The 2.00 mm hardened shaft of a small DC motor turns at up to 6,000 rpm in two identical bearings, one at each end, which must also take the rotor's end thrust through a loose 4.4 mm plastic washer. Each sits in a drawn steel boss of 4.80 mm bore; measured outward from the sheet's inner face, the bore is 2.3 mm long at the front and 2.9 mm at the rear, its inner mouth is rounded by 0.5 mm, and the washer must run 0.4 mm inside that face, where a plate with a 7 mm hole surrounds the rear bearing. The front one carries up to 9 N sideways, nobody will ever oil them, and 400,000 are needed a year.

With no oiling in service, the bearing has to hold its own oil: sintered bronze, pressed to shape and filled under vacuum. Nothing cuts the bore, since cutting would close the pores.

A flange 0.4 mm thick puts the thrust face where the washer needs it and stops the bush as it is pressed in. It must reach past the rounded mouth, which is 5.8 mm across, and stay inside the 7 mm hole, so it is 6.6 mm.

The body is 4.84 mm across, 0.04 mm tight, and 2.2 mm long, so it ends inside even the shorter boss. The bore is 2.03 mm, for 0.03 mm of running clearance. The tight seat would close it and take up much of that, so the bush is pressed in over a sizing pin that holds the bore to 2.03 mm. It bears over 2.6 mm including the flange: 9 / (2.03 × 2.6) = 1.7 MPa.

The far end has a 0.15 mm land for the press punch, then a chamfer. The chamfer starts at 4.54 mm and enters the boss freely; it is the boss's rounded mouth that leads the tight body into its seat.

CAD program (build123d, mm):

```python
"""Motor bush."""

from build123d import *

PUNCH_LAND = 0.15
CAN_T = 0.8
BOSS_D = 6.4
BOSS_BORE = BOSS_D - 2 * CAN_T
SHAFT_D = 2
RUNNING_BORE = SHAFT_D + 0.03
BUSH_L, BUSH_GRIP, MOTOR_FLANGE_D, MOTOR_FLANGE_T = 2.2, 0.04, 6.6, 0.4  # the flanges stop the bushes and take the rotor's thrust


def half_section(points, radii=()):
    """A half section of (r, z) points, to revolve about Z; radii: (index of a corner, its radius)."""
    with BuildSketch(Plane.XZ) as sketch:
        with BuildLine():
            Polyline(*points, close=True)
        make_face()
        for k, r in radii:
            fillet(sketch.vertices().sort_by_distance(points[k])[0], r)
    return sketch.sketch


def pressed_edge(r, z, way):
    """The outer edge of a sintered end face, from the wall inward: a land for the punch, then a chamfer."""
    return [(r, z - way * PUNCH_LAND), (r - PUNCH_LAND, z - way * PUNCH_LAND), (r - 2 * PUNCH_LAND, z)]


bore = RUNNING_BORE
d = BOSS_BORE + BUSH_GRIP
length = BUSH_L
flange_d = MOTOR_FLANGE_D
flange_t = MOTOR_FLANGE_T

with BuildPart() as bush:
    revolve(half_section([(bore / 2, -flange_t), (flange_d / 2, -flange_t), (flange_d / 2, 0), (d / 2, 0),
                          *pressed_edge(d / 2, length, 1), (bore / 2, length)]), Axis.Z)

result = bush.part
```
